A pipette throws off its tip when the thumb pushes a steel latch down by 2.5 mm, and this is the button on that latch. Heights count from the seat of the return spring, an 8.4 mm round boss: a 5.5 mm collar rises to 4.3, the spring (7.2 mm outside, 6.1 mm inside) must be 9.8 long at rest, and the latch, 3 x 1.5 mm with barbs 0.3 mm deep along its edges near the top, ends at 11.1 in a flat of about 1.6 x 1.5 mm. The button moves in an opening of 15.5 x 14 mm with 5.8 mm corners, centred 0.3 mm ahead of the latch at height 2.3 and flaring upward; it goes on from outside, must bear 20 N, and is wiped with ethanol. Yearly need: 10,000.

Only the outside is reachable at assembly, so the button has to press on without a screw. Acetal lets the barbs bite and still holds them.

- The latch's hole is 2.6 x 1.42 mm and 4 mm deep. Each barbed edge bites 0.2 mm, and the hole's floor sets the height. On the latch's end, 20 N gives about 8 MPa, which acetal carries.
- The hole sits in a boss that hangs inside the spring. Fully pressed, the boss still clears the collar by about 0.3 mm.
- The cavity round it is over 9 mm wide at the mouth, so the skirt clears the spring; fully pressed, it ends 0.5 mm above the spring's seat.
- Outside, the button is 14.5 x 13.5 mm with 5.5 mm corners, which leaves at least 0.2 mm to the opening.
- The top slopes 12°, and its edge is rounded to 2.5 mm for the thumb.

The mould parts at the skirt; its core forms the cavity and the hole.

The part in CadQuery (millimetres):

```python
"""Eject button. The spring's seat lies at Z = 10.2, and X points back, away from the tip."""

import cadquery as cq

PIN_GRIP = 4
LATCH_T = 1.5
LATCH_STEM = 3
EJECT_ROOF = 20
LATCH_TOP = 21.3
TOOTH_BITE = 0.2
EJECT, EJECT_Z = (14.5, 13.5), (13.2, 23)


def turned(*profile):
    """A round piece from its (radius, height) corners."""
    return cq.Workplane("XZ").polyline(profile).close().revolve(360, (0, 0, 0), (0, 1, 0))


boss = LATCH_TOP - PIN_GRIP
top = cq.Workplane("XY", origin=(0, 0, EJECT_Z[1])).transformed(rotate=(0, -12, 0))

foot = cq.Sketch().rect(*EJECT).vertices().fillet(5.5).reset()
head = cq.Sketch().rect(EJECT[0] - 1, EJECT[1] - 1).vertices().fillet(5).reset()

button = (
    cq.Workplane("XY", origin=(0, 0, EJECT_Z[0]))
    .placeSketch(foot, head.moved(cq.Location(cq.Vector(0, 0, EJECT_Z[1] + 3 - EJECT_Z[0]))))
    .loft()
    .cut(top.rect(40, 40).extrude(20))
    .faces(">Z")
    .edges()
    .fillet(2.5)
    .cut(turned((0, 12), (4.6, 12), (4.2, EJECT_ROOF), (2.6, EJECT_ROOF), (2.5, boss), (0, boss)))
)

# the latch is pressed in to the floor
slot = (
    cq.Workplane("XY", origin=(0, 0, boss))
    .rect(LATCH_T - 0.08, LATCH_STEM - 2 * TOOTH_BITE)
    .extrude(PIN_GRIP)
)

result = button.cut(slot)
```
